A driverless forklift needs at least 65 kg of ballast low in each side of its tail, in pieces under 45 kg that a small hoist can lower from above; 400 pieces are needed a year, four per truck, and one design should serve left and right. Measured from the vertical steering axis, the pocket is bounded by a bulkhead 177 mm ahead, a drive-bay wall whose outer face is 200 mm out and which ends 115 mm behind, and a painted skirt 395 mm out, whose inside bows at a radius of 1,140 mm to 209 mm behind on the centreline and runs into 15° flats and 90 mm corners. The drive unit sweeps a radius of 175 mm, 160 mm of height is free above the floor plate, and that plate has M16 threads 295 mm out and 95 ahead, 255 out and 10 behind, and 300 out and 85 behind. The first takes a screw, whose head has another 25 mm of height; the other two take rods, which run on up through more ballast.

Ballast needs mass per euro and no strength, so I flame-cut it from 80 mm mild steel plate; cast iron would need a pattern. Two layers fill the 160 mm of height. The outline follows the pocket with about 12 mm to spare all round, which covers weld distortion, a rough flame-cut edge and lowering on a hoist.

Behind the end of the drive-bay wall the plate reaches inwards to 80 mm from the centreline. A slanted edge there stays 187 mm from the steering axis, 12 mm outside the drive unit's sweep.

The area is about 60,000 mm², so one plate weighs 60,000 × 80 × 7.85 × 10⁻⁶ = 38 kg, and a side gets 75 kg. Three plain 17.5 mm holes pass M16 screws or rods through both layers into the floor; they are drilled, as a flame can't cut so narrow a hole cleanly through 80 mm. Everything goes straight through, so the same plate turned over fits the other side.

The model, in FreeCAD:

```python
"""Counterweight, as it lies on the right side.

+y points ahead and +x to the right; the origin is on the truck's centreline, 925 mm ahead of the steering axis, at the plate's underside.
"""

import math
import FreeCAD as App
import Part
from FreeCAD import Vector

CLEAR = {3: 3.4, 4: 4.5, 5: 5.5, 6: 6.6, 8: 9, 10: 11, 12: 13.5, 16: 17.5}
HALF, WALL = 405, 10  # half the body's width; side plates, skirt and bulkhead
BELT = 245
SEAM_Y = -748
TAIL_Y, TAIL_ANGLE, TAIL_R, CORNER_R = -1185, 15, 1150, 100  # the bowed tail in plan: its apex, flanks and radii
CHEEK_X, CHEEK_T, CHEEK_END = 180, 20, -1040  # the walls of the drive bay
WEIGHT_T, WEIGHT_SCREWS, WEIGHT_RODS, WEIGHT_GAP = 80, [(295, -830)], [(255, -935), (300, -1010)], 12
HOOD_LEAN = 14
HOOD_DRAFT = 1


def sin(degrees):
    return math.sin(math.radians(degrees))


def cos(degrees):
    return math.cos(math.radians(degrees))


def tan(degrees):
    return math.tan(math.radians(degrees))


def outline(*corners):
    """A closed profile through corners (x, y), or (x, y, radius) where they are rounded."""
    runs = []
    for before, corner, after in zip(corners[-1:] + corners[:-1], corners, corners[1:] + corners[:1]):
        point, radius = Vector(*corner[:2]), sum(corner[2:])
        back, on = (Vector(*before[:2]) - point).normalize(), (Vector(*after[:2]) - point).normalize()
        half = math.degrees(back.getAngle(on)) / 2
        if radius:
            crown = point + (back + on).normalize() * (radius * (1 / sin(half) - 1))
            runs.append([point + back * (radius / tan(half)), crown, point + on * (radius / tan(half))])
        else:
            runs.append([point])
    edges = []
    for run, following in zip(runs, runs[1:] + runs[:1]):
        if len(run) == 3:
            edges.append(Part.Arc(*run).toShape())
        if (following[0] - run[-1]).Length > 1e-6:
            edges.append(Part.LineSegment(run[-1], following[0]).toShape())
    return Part.Face(Part.Wire(edges))


def pierce(plate, d, spots):
    """Holes right through a plate that lies on XY."""
    return plate.cut([Part.makeCylinder(d / 2, WEIGHT_T + 2, Vector(x, y, -1)) for x, y in spots])


INNER = HALF - WALL


def weight(plan, room, holes):
    """A slab that is cut to fit the room in the tail."""
    up = Vector(0, 0, WEIGHT_T)
    slab = plan.extrude(up).common(room.extrude(up))
    return pierce(slab, CLEAR[16], holes)


WEIGHT_X = (CHEEK_X + CHEEK_T + WEIGHT_GAP, INNER - WEIGHT_GAP)


def hood_half(z):
    return HALF - (z - BELT) * tan(HOOD_DRAFT)


def tail_plan(z, inset, front):
    """The tail's outline at height z, moved in by inset; at BELT it follows the skirt."""
    half, apex = hood_half(z) - inset, TAIL_Y + (z - BELT) * tan(HOOD_LEAN) + inset / cos(TAIL_ANGLE) / cos(HOOD_LEAN)
    corner = apex + half * tan(TAIL_ANGLE)
    return outline((half, front), (-half, front), (-half, corner, CORNER_R - inset), (0, apex, TAIL_R - inset), (half, corner, CORNER_R - inset))


(x0, x1), front, step = WEIGHT_X, SEAM_Y - WEIGHT_GAP, CHEEK_END - WEIGHT_GAP
plan = outline((x0, front, 15), (x0, step, 10), (140, step, 15), (80, -1100, 10), (80, TAIL_Y), (x1, TAIL_Y), (x1, front, 15))

result = weight(plan, tail_plan(BELT, WALL + WEIGHT_GAP - 1, SEAM_Y), WEIGHT_SCREWS + WEIGHT_RODS)
Part.show(result)
```
